The boom is the upper arm of a cardboard toy robot. Datum: the shoulder axis; z up the boom, y to its rear.

- Shoulder: two 5 mm posts, through ears 28.5 mm apart inside.
- Elbow: the same at z = 140, between the forearm's sides, also 28.5 apart.
- Drive link: a 5 mm post through the near side at z = 72. It pushes with up to 39 N if the jaws are blocked.
- Three rubber bands, 1.15 mm apart, hook on the far side from y = 23 at z = 72 and pull down to a point 17 mm behind the shoulder.
- A 0.8 mm string comes from a lever behind, passes under the foot and runs up the front, 7 mm to the far side, into the forearm. A guide there has a tongue 10 x 1.5 at z = 24.

The boom tips forward by 54° while the elbow opens by 42°. The string's length must hardly change meanwhile. A child closes the boom by hand, without glue, and must reach every post from behind. 20,000 a year.

The blocked link loads the boom sideways between its pivots, so it is a closed box of 1.5 mm card, 28 wide and 35 deep, with lengthwise flutes. That width leaves 0.25 mm on each side. One die stroke cuts and creases it.

The box locks with a tab on the far cheek. A second tab beside it is the bands' hook. A cap at the top and a sole at the foot are tabbed into both cheeks and keep the box square.

The sole is the front wall's foot, folded back under the shoulder. As the boom tips, the string leaves it and gives up the length that the elbow takes; I estimate that 2.3 mm of shift remains. The string runs over folds at sole and cap, not over cut edges. A small fence with a long eye keeps it on the sole.

The rear wall starts at z = 55, so the shoulder posts go in below it. A hole in the far cheek lets a straight driver reach the drive post.

CAD program (CadQuery, mm):

```python
"""Boom. A box with two cheeks. The window's flap is folded in; the cap and the sole are tabbed into both cheeks and keep the box square."""

from math import asin, cos, degrees, radians, sin, tan
import cadquery as cq

T = 1.5
CREASE_R = T  # inside radius of every fold
FOLD = CREASE_R + T  # from a fold's outer corner to where the flat begins
PLAY = 0.25  # between plies that move on each other
LAP = 0.1  # round a tab in its slot, and under a lip
SLOT = T + 2 * LAP
RELIEF = 1.5  # beside a flap that is cut out of a panel
LIP = 9
LOCK_W, LOCK_L, CATCH, NECK_PLAY = 14, 3.5, 2, 0.5  # a lock's slot and head; each ear lies 2 over the slot's end
EYE_D = 4  # width of the fence's eye, for the string
PIVOT_D = 5.3
BAND_PITCH = 1.15
HOOK_W, HOOK_TIP, HOOK_BARB = 8, 3, 2
BOOM_L = 140
BOOM_W = 28
BOOM_D = 35
BOOM_PIN = 72
BOOM_WINDOW, BOOM_WINDOW_W = (61, 80), 21
SOLE_SLANT, SOLE_L, SOLE_LIP_L, SOLE_LIP_FOLD, SOLE_TAB_W = 30, 17.5, 3, 64, 6
FENCE_W, FENCE_L, FENCE_FOLD, FENCE_WEB = 13, 10, 120, 3  # its eye keeps the string on the sole's fold and off the bands
BOOM_HAND_HOLE = (62, 115, 16)  # from, to and width
CHEEK_HAND_HOLE = (66, 112, 14)  # in the far cheek: a straight driver reaches the boom pin's post
BOOM_REAR_FROM, BOOM_CAP, BOOM_TOP_R = 55, 127, 14
BOOM_LIP_TO, BOOM_LOCK, CAP_TAB_W = 112, 98, 8
BOOM_GUIDE_AT = 24
BOOM_FLAP_L = 4
BOOM_BANDS = 3
HOOK_HIGH = (23, 72)
GUIDE_LOCK_W = 10


def turned(point, angle, origin=(0, 0)):
    """A point of a plane, turned about zero and then moved to origin."""
    c, s = cos(radians(angle)), sin(radians(angle))
    return origin[0] + point[0] * c - point[1] * s, origin[1] + point[0] * s + point[1] * c


def span(sketch, across, up, thickness=T):
    """A rectangular plate given by its edges."""
    (x0, x1), (y0, y1) = across, up
    return sketch.moveTo((x0 + x1) / 2, (y0 + y1) / 2).rect(x1 - x0, y1 - y0).extrude(thickness)


def lock_tab(width, through):
    """The corners of a tab along +y for a slot of that width in a fold. The slot takes two plies, so the ears are folded back
    to pass it, and opened out again behind it."""
    neck, ear, shoulder = width / 2 - CATCH, width / 2 + CATCH, through + NECK_PLAY
    half = [(neck, 0), (neck, shoulder), (ear, shoulder), (ear, shoulder + LOCK_L / 2), (width / 2, shoulder + LOCK_L)]
    return half + [(-x, y) for x, y in half[::-1]]


def bent_slot(sketch, first, angle, second):
    """The slot for a tab that runs on round a fold: a flat along +x, the fold about zero, and a second flat."""
    inner, outer = [[turned((along, -radius), turn) for along, turn in ((-first - LAP, 0), (0, 0), (0, angle / 2), (0, angle), (second + LAP, angle))]
                    for radius in (CREASE_R - LAP, FOLD + LAP)]
    return (
        sketch.moveTo(*inner[0])
        .lineTo(*inner[1])
        .threePointArc(inner[2], inner[3])
        .lineTo(*inner[4])
        .lineTo(*outer[4])
        .lineTo(*outer[3])
        .threePointArc(outer[2], outer[1])
        .lineTo(*outer[0])
        .close()
    )


def hook(root, seat, bands, up):
    """The corners of a finger from root outward. The bands lie side by side from seat on, over it (up = 1) or under it (-1), behind a barb."""
    barb, level = seat[0] + bands * BAND_PITCH, seat[1]
    tip = barb + HOOK_TIP
    return [(out, level + up * rise) for out, rise in ((root, 0), (barb, 0), (barb, HOOK_BARB), (tip, HOOK_BARB), (tip, -HOOK_W), (root, -HOOK_W))]


def both(half):
    return -half, half


def around(middle, width):
    return middle - width / 2, middle + width / 2


def at_x(x):
    """A sketch plane in (y, z); the panel grows toward +x."""
    return cq.Workplane("YZ", origin=(x, 0, 0))


def at_y(y):
    """A sketch plane in (x, z); the panel grows toward -y."""
    return cq.Workplane("XZ", origin=(0, y, 0))


def at_z(z):
    return cq.Workplane("XY", origin=(0, 0, z))


def hand_hole(panel, start, end, width):
    """A round-ended opening through which a finger holds a post inside a box."""
    return panel.moveTo(0, (start + end) / 2).slot2D(end - start, width, 90).cutBlind(T)


def crease(start, end, one, other):
    """A square fold along the outer corner from start to end; one and other point along its two panels."""
    run = cq.Vector(end) - cq.Vector(start)
    plane = cq.Plane(start, one, cq.Vector(one).cross(cq.Vector(other)))
    middle = (FOLD, FOLD)
    return (
        cq.Workplane(plane)
        .moveTo(FOLD, 0)
        .threePointArc(turned((-FOLD, 0), 45, middle), (0, FOLD))
        .lineTo(T, FOLD)
        .threePointArc(turned((-CREASE_R, 0), 45, middle), (FOLD, T))
        .close()
        .extrude(run.dot(plane.zDir))
    )


def flap(root, width, ahead, inward, length, angle=90):
    """A fold by any angle and the flat beyond it; root is the middle of a panel's edge, on the fold's outer side. Gives the flap, the flat's end and its two ways."""
    plane = cq.Plane(root, ahead, cq.Vector(ahead).cross(cq.Vector(inward)))

    def at(radius, turn, along=0):
        return turned((along, -radius), turn, (0, FOLD))

    sheet = (
        cq.Workplane(plane)
        .workplane(offset=-width / 2)
        .moveTo(*at(FOLD, 0))
        .threePointArc(at(FOLD, angle / 2), at(FOLD, angle))
        .lineTo(*at(FOLD, angle, length))
        .lineTo(*at(CREASE_R, angle, length))
        .lineTo(*at(CREASE_R, angle))
        .threePointArc(at(CREASE_R, angle / 2), at(CREASE_R, 0))
        .close()
        .extrude(width)
    )
    ways = [plane.toWorldCoords(turned(way, angle)) - plane.origin for way in ((1, 0), (0, 1))]
    return sheet, plane.toWorldCoords(at(FOLD, angle, length)), *ways


def lock_slot(middle, width, wall, lip):
    """The opening for a lock tab in the fold between a wall and its lip."""
    plane = cq.Plane(middle, wall, cq.Vector(wall).cross(cq.Vector(lip)))
    sketch = cq.Workplane(plane).workplane(offset=-width / 2 - LAP)
    return span(sketch, (0, FOLD + 2 * LAP), (0, FOLD), width + 2 * LAP)


RIGHT, LEFT, BACK, FRONT, UP, DOWN = (1, 0, 0), (-1, 0, 0), (0, 1, 0), (0, -1, 0), (0, 0, 1), (0, 0, -1)

x, y = BOOM_W / 2, BOOM_D / 2
flat, lip_x, wall_top = x - FOLD, -x - LAP - T, BOOM_CAP - FOLD
flap_half, lintel = BOOM_WINDOW_W / 2 - RELIEF, BOOM_WINDOW[1]
hook_from, hook_to = HOOK_HIGH[1] - HOOK_W, HOOK_HIGH[1] + HOOK_BARB

# Front wall
front = at_y(-y + T)
boom = (
    span(front, both(flat), (FOLD, wall_top))
    .cut(span(front, both(BOOM_WINDOW_W / 2), (BOOM_WINDOW[0], lintel + FOLD)))
    .cut(span(front, both(GUIDE_LOCK_W / 2 + LAP), (BOOM_GUIDE_AT - LAP, BOOM_GUIDE_AT + T + LAP)))
)
for side in (1, -1):
    boom = boom.union(crease((side * x, -y, FOLD), (side * x, -y, wall_top - RELIEF), (-side, 0, 0), BACK))

# Sole; its lip runs on into the cheeks with the tabs, so that each tab is an angle and takes the string's pull edgewise
sole, end, ahead, inward = flap((0, -y, FOLD), 2 * flat, DOWN, BACK, SOLE_L, 90 - SOLE_SLANT)
sole_lip, lip_end, rising, lip_inward = flap(end, 2 * (x - PLAY), ahead, inward, SOLE_LIP_L, SOLE_LIP_FOLD)
sole_tabs = span(cq.Workplane(cq.Plane(end, RIGHT, inward)), both(x - PLAY), (-SOLE_TAB_W, 0))
boom = boom.union(sole).union(sole_lip).union(sole_tabs)

# Fence: folded down from the lip across the string's way, with a long eye
corner = lip_end + lip_inward * T + cq.Vector(-flat, 0, 0)
fence = flap(corner + cq.Vector(FENCE_W / 2, 0, 0), FENCE_W, rising, -lip_inward, FENCE_L, FENCE_FOLD)[0]
eye = flap(corner + cq.Vector(FENCE_WEB + EYE_D / 2, 0, 0), EYE_D, rising, -lip_inward, FENCE_L - FENCE_WEB, FENCE_FOLD)[0]
boom = boom.union(fence).cut(eye)

# The window's flap
boom = boom.union(crease((-flap_half, -y, lintel), (flap_half, -y, lintel), BACK, UP))
boom = boom.union(span(at_z(lintel), both(flap_half), (-y + FOLD, -y + FOLD + BOOM_FLAP_L)))

# Cap; the string runs over its fold
boom = (
    boom.union(crease((-flat, -y, BOOM_CAP), (flat, -y, BOOM_CAP), BACK, DOWN))
    .union(span(at_z(BOOM_CAP - T), both(flat), (-y + FOLD, CAP_TAB_W / 2 + RELIEF)))
    .union(span(at_z(BOOM_CAP - T), both(x - PLAY), both(CAP_TAB_W / 2)))
)

# Rear wall and its lip
rear = hand_hole(span(at_y(y), (lip_x + FOLD, flat), (BOOM_REAR_FROM, wall_top - RELIEF)), *BOOM_HAND_HOLE)
boom = (
    boom.union(crease((x, y, BOOM_REAR_FROM), (x, y, wall_top - RELIEF), LEFT, FRONT))
    .union(rear)
    .union(crease((lip_x, y, BOOM_REAR_FROM), (lip_x, y, BOOM_LIP_TO), RIGHT, FRONT))
    .union(span(at_x(lip_x), (y - LIP, y - FOLD), (BOOM_REAR_FROM, BOOM_LIP_TO)))
    .cut(lock_slot((lip_x, y, BOOM_LOCK), LOCK_W, RIGHT, FRONT))
    .cut(lock_slot((lip_x, y, (hook_from + hook_to) / 2), hook_to - hook_from, RIGHT, FRONT))
)

# Cheeks
cheek_r, shoulder = y - FOLD, BOOM_L - BOOM_TOP_R
lean = degrees(asin((cheek_r - BOOM_TOP_R) / (BOOM_L - (wall_top - y))))  # of the edges that run up to the top's round
top_x, top_z = turned((BOOM_TOP_R, 0), lean, (0, BOOM_L))
shoulder_x = top_x + (top_z - shoulder) * tan(radians(lean))
for side in (1, -1):
    grow = -side * T
    cheek = (
        at_x(side * x)
        .moveTo(-cheek_r, 0)
        .threePointArc((0, -cheek_r), (cheek_r, 0))
        .lineTo(cheek_r, shoulder)
        .lineTo(shoulder_x, shoulder)
        .lineTo(top_x, top_z)
        .threePointArc((0, BOOM_L + BOOM_TOP_R), (-top_x, top_z))
        .lineTo(-shoulder_x, shoulder)
        .lineTo(-cheek_r, shoulder)
        .close()
        .extrude(grow)
    )
    if side > 0:
        cheek = cheek.pushPoints([(0, BOOM_PIN)]).circle(PIVOT_D / 2).cutBlind(grow)
    else:  # lock tab, and a second one that is the bands' upper hook
        tab = [turned(point, -90, (y - FOLD, BOOM_LOCK)) for point in lock_tab(LOCK_W, FOLD)]
        cheek = cheek.union(at_x(side * x).polyline(tab).close().extrude(grow))
        cheek = cheek.union(at_x(side * x).polyline(hook(0, HOOK_HIGH, BOOM_BANDS, 1)).close().extrude(grow))
        cheek = hand_hole(cheek, *CHEEK_HAND_HOLE)
    cheek = cheek.pushPoints([(0, 0), (0, BOOM_L)]).circle(PIVOT_D / 2).cutBlind(grow)
    cheek = cheek.cut(span(at_x(side * x), both(CAP_TAB_W / 2 + LAP), around(BOOM_CAP - T / 2, SLOT), grow))
    # in the side view, the middle of the fold at the sole's end
    lip_fold = at_x(side * x).transformed(rotate=(0, 0, -SOLE_SLANT), offset=(FOLD - y, FOLD, 0)).center(SOLE_L, 0)
    cheek = cheek.cut(bent_slot(lip_fold, SOLE_TAB_W, SOLE_LIP_FOLD, SOLE_LIP_L).extrude(grow))
    boom = boom.union(cheek)

result = boom
```
